We need the inner panel of a centrifuge lid. It closes the chamber, carries hinges and lock strikers, and is the lid's barrier if a rotor breaks at 4,000 rpm.

- Datum: the deck's top. x from the middle, y back from the deck's front edge, z up. The spindle is at (0, 227).
- A rubber lip round the spindle, 175 mm in radius, stands 9.5 mm high and must be pressed down 1.5 mm.
- Strikers, 3 x 20 mm, hang down at (±150, 20). Their feet lie on top, with M4 fixings 14 and 25 mm further out. One may be pulled with 279 N.
- Hinges 33 mm wide: M4 fixings at x ±120 and ±142, y 384; fixed halves from y 408 back. Their reinforcing arms end at (±171, 270), M4.
- The plastic cover's inner sides are at x ±193. It is screwed on at (0, 21), (±126, 21) and (±131, 368).
- Strikers, hinges and arms go over press-in M4 studs, flush underneath, and are held by nuts on top.
- The user can touch this panel, and the machine runs on mains: an earth lead is fixed on top at (-90, 385), M4.
- Air comes in along the sides and must reach the rotor's middle, where the user also looks in.
- Wiped with 70% ethanol. 2,000 a year.

If the rotor breaks, pieces may fly upward, so this panel is steel: 1.5 mm DC01, drawn, trimmed, pierced and painted. Only a burst test can prove it.

The underside lies 8 mm above the deck, which presses the rubber lip by the 1.5 mm asked. Inside the lip the sheet dips 8 mm and then rises 30 mm to a raised middle. This collar makes it much stiffer than a flat sheet. Its bends have radii of 4.5 to 6 mm at mid-sheet, so that it can be drawn, and the holes are pierced afterwards so that they stay true.

Along the sides, 10 mm flanges stiffen the edges. They stand 6 to 7 mm inside the cover, and air enters through that gap. It goes on through a grille of 6 mm slots with 3 mm webs, round a 14 mm eye that shows the spindle.

The striker openings sit 1 mm outward to clear the bends of the strikers' feet. Two 40 mm notches at the rear clear the hinges.

The press-in studs take 4 mm holes. Those at (±171, 270) lie 176 mm from the spindle, at the rubber lip, so their heads must be flush for it to seal. The earth stud needs no hole: it is welded on before painting, and masked so that the lead's terminal meets bare metal. The model shows none of the studs.

The model, in FreeCAD:

```python
"""Lid liner. The lid's armour, about its middle plane. Air comes in beside its side flanges and goes through the grille."""

from math import asin, cos, pi, radians, sin, tan
import FreeCAD as App
import Part
from FreeCAD import Vector

DEPTH = 430
AXIS_Y = 227
SKIN = 1.5
HEAVY = 3
CLEAR = {2: 2.4, 3: 3.4, 4: 4.5, 5: 5.5, 6: 6.6}
HINGE_X = 131
HINGE_Y = 426
HINGE_PITCH = 22
HINGE_LEAF_Y = 384
ARM_STUDS = [(-171, 270), (171, 270)]
LINER_HALF = 192
LINER_FRONT = -21
LINER_CORNER = 1
SLIT_X = 186
SLIT_Y = 42
LINER_FLANGE = 10
NOTCH_W, NOTCH_Y = 40, 394
COLLAR = [(0, 22), (139, 22, 6), (151.5, -8, 4.5), (158, -8, 4.5), (163.5, 0, 4.5), (170, 0)]  # mid-sheet
GRILLE_R, GRILLE_SLOT, GRILLE_WEB, GRILLE_EYE = (13, 22, 31), 6, 3, 14
LID_SCREWS = [(-126, 21), (0, 21), (126, 21)]
SPACERS = [(-HINGE_X, 368), (HINGE_X, 368)]
STRIKER_X = 150
STRIKER_Y = 20
STRIKER_W = 20
STRIKER_STUDS = (14, 25)
SIDES = (-1, 1)


def hinge_holes(y):
    return [(s * HINGE_X + t * HINGE_PITCH / 2, y) for s in SIDES for t in SIDES]


STRIKER_HOLES = [(s * (STRIKER_X + x), STRIKER_Y) for s in SIDES for x in STRIKER_STUDS]


def outline(*corners):
    """A face through corners (x, y) or (x, y, radius)."""
    points = [Vector(c[0], c[1], 0) for c in corners]
    bends = []
    for i, corner in enumerate(corners):
        p = points[i]
        if len(corner) == 2:
            bends.append((p,))
            continue
        r = corner[2]
        a = (points[i - 1] - p).normalize()
        b = (points[(i + 1) % len(points)] - p).normalize()
        half = a.getAngle(b) / 2
        reach = r / tan(half)
        middle = p + (a + b).normalize() * (r / sin(half) - r)
        bends.append((p + a * reach, middle, p + b * reach))
    edges = []
    for bend, following in zip(bends, bends[1:] + bends[:1]):
        if len(bend) == 3:
            edges.append(Part.Arc(*bend).toShape())
        edges.append(Part.LineSegment(bend[-1], following[0]).toShape())
    return Part.Face(Part.Wire(edges))


def rounded_rectangle(x, y, w, h, r):
    """A rectangle about (x, y) with round corners."""
    return outline(*[(x + s * w / 2, y + t * h / 2, r) for s, t in ((-1, -1), (1, -1), (1, 1), (-1, 1))])


def strip(t, *line):
    """The upright section, in XZ, of a wall t thick about its middle line; bends have an inside radius of t, unless a corner gives its middle radius."""
    points = [Vector(c[0], c[1], 0) for c in line]
    normals = []
    for a, b in zip(points, points[1:]):
        d = (b - a).normalize()
        normals.append(Vector(-d.y, d.x, 0))
    faces = {-1: [], 1: []}
    for corner, point, a, b in zip(line, points, [normals[0], *normals], [*normals, normals[-1]]):
        for side, face in faces.items():
            p = point + (a + b) * (side * t / 2 / (1 + a.dot(b)))
            radius = (corner[2] if len(corner) == 3 else 1.5 * t) - side * t / 2 * (1 if a.cross(b).z > 0 else -1)
            face.append((p.x, p.y) if a is b else (p.x, p.y, radius))
    section = outline(*faces[-1], *faces[1][::-1])
    section.rotate(Vector(0, 0, 0), Vector(1, 0, 0), 90)
    return section


def lid_plan(half, front, corner, rear, r):
    """The front sheet, SKIN thick about z = 0."""
    z = -SKIN / 2
    left, right = Vector(-half, corner, z), Vector(half, corner, z)
    rear_left, rear_right = Vector(-half, rear, z), Vector(half, rear, z)
    plan = Part.Wire([
        Part.Arc(left, Vector(0, front, z), right).toShape(),
        Part.LineSegment(right, rear_right).toShape(),
        Part.LineSegment(rear_right, rear_left).toShape(),
        Part.LineSegment(rear_left, left).toShape(),
    ])
    sheet = Part.Face(plan).extrude(Vector(0, 0, SKIN))
    return sheet.makeFillet(r, [e for e in sheet.Edges if e.BoundBox.ZLength > SKIN / 2])


def liner_channel(flange=LINER_FLANGE):
    x, lean = SLIT_X - SKIN / 2, flange * tan(radians(3))
    return strip(SKIN, (-x - lean, flange), (-x, 0, 2.5 * SKIN), (x, 0, 2.5 * SKIN), (x + lean, flange))


def slot_arc(r, start, end, width):
    """A round-ended slot along an arc about the origin, angles in radians."""
    def polar(radius, angle):
        return Vector(radius * cos(angle), radius * sin(angle), 0)

    inner, outer, middle = r - width / 2, r + width / 2, (start + end) / 2
    start_tip = polar(r, start) + polar(width / 2, start - pi / 2)
    end_tip = polar(r, end) + polar(width / 2, end + pi / 2)
    return Part.Face(Part.Wire([
        Part.Arc(polar(outer, start), polar(outer, middle), polar(outer, end)).toShape(),
        Part.Arc(polar(outer, end), end_tip, polar(inner, end)).toShape(),
        Part.Arc(polar(inner, end), polar(inner, middle), polar(inner, start)).toShape(),
        Part.Arc(polar(inner, start), start_tip, polar(outer, start)).toShape(),
    ]))


def liner_piercings(reach):
    """The cutters, reaching as far above z = 0 as below."""
    holes = [(0, AXIS_Y, GRILLE_EYE / 2)]
    slots = []
    for r in GRILLE_R:
        start = asin((GRILLE_SLOT + GRILLE_WEB) / 2 / r)
        for quarter in range(4):
            turn = quarter * pi / 2
            slot = slot_arc(r, turn + start, turn + pi / 2 - start, GRILLE_SLOT)
            slot.translate(Vector(0, AXIS_Y, 0))
            slots.append(slot)
    for s in SIDES:
        slots.append(rounded_rectangle(s * (STRIKER_X + 1), STRIKER_Y, 2 * HEAVY, STRIKER_W + 1, 0.8))
    holes += [(x, y, CLEAR[4] / 2) for x, y in LID_SCREWS + SPACERS]
    holes += [(x, y, 2) for x, y in STRIKER_HOLES + ARM_STUDS + hinge_holes(HINGE_LEAF_Y)]
    cutters = [Part.makeCylinder(r, 2 * reach, Vector(x, y, -reach)) for x, y, r in holes]
    for slot in slots:
        slot.translate(Vector(0, 0, -reach))
        cutters.append(slot.extrude(Vector(0, 0, 2 * reach)))
    return cutters


front = lid_plan(LINER_HALF, LINER_FRONT, LINER_CORNER, SLIT_Y, 5)
bridge_w = 2 * SLIT_X - 12
bridge = Part.makeBox(bridge_w, 10, SKIN, Vector(-bridge_w / 2, SLIT_Y - 5, -SKIN / 2))

channel = liner_channel()
channel.translate(Vector(0, SLIT_Y + 2, 0))
channel = channel.extrude(Vector(0, HINGE_Y - SLIT_Y - 2, 0))
liner = front.multiFuse([bridge, channel]).removeSplitter()

openings = [Part.makeCylinder(COLLAR[-1][0], 2 * SKIN, Vector(0, AXIS_Y, -SKIN))]
for s in SIDES:
    notch = rounded_rectangle(s * HINGE_X, DEPTH, NOTCH_W, 2 * (DEPTH - NOTCH_Y), 1)
    notch.translate(Vector(0, 0, -SKIN))
    openings.append(notch.extrude(Vector(0, 0, 2 * SKIN)))
liner = liner.cut(openings)

collar = strip(SKIN, *COLLAR)
collar.translate(Vector(0, AXIS_Y, 0))
collar = collar.revolve(Vector(0, AXIS_Y, 0), Vector(0, 0, 1), 360)
liner = liner.fuse(collar).removeSplitter()

liner = liner.cut(liner_piercings(30))

result = liner
Part.show(result)
```
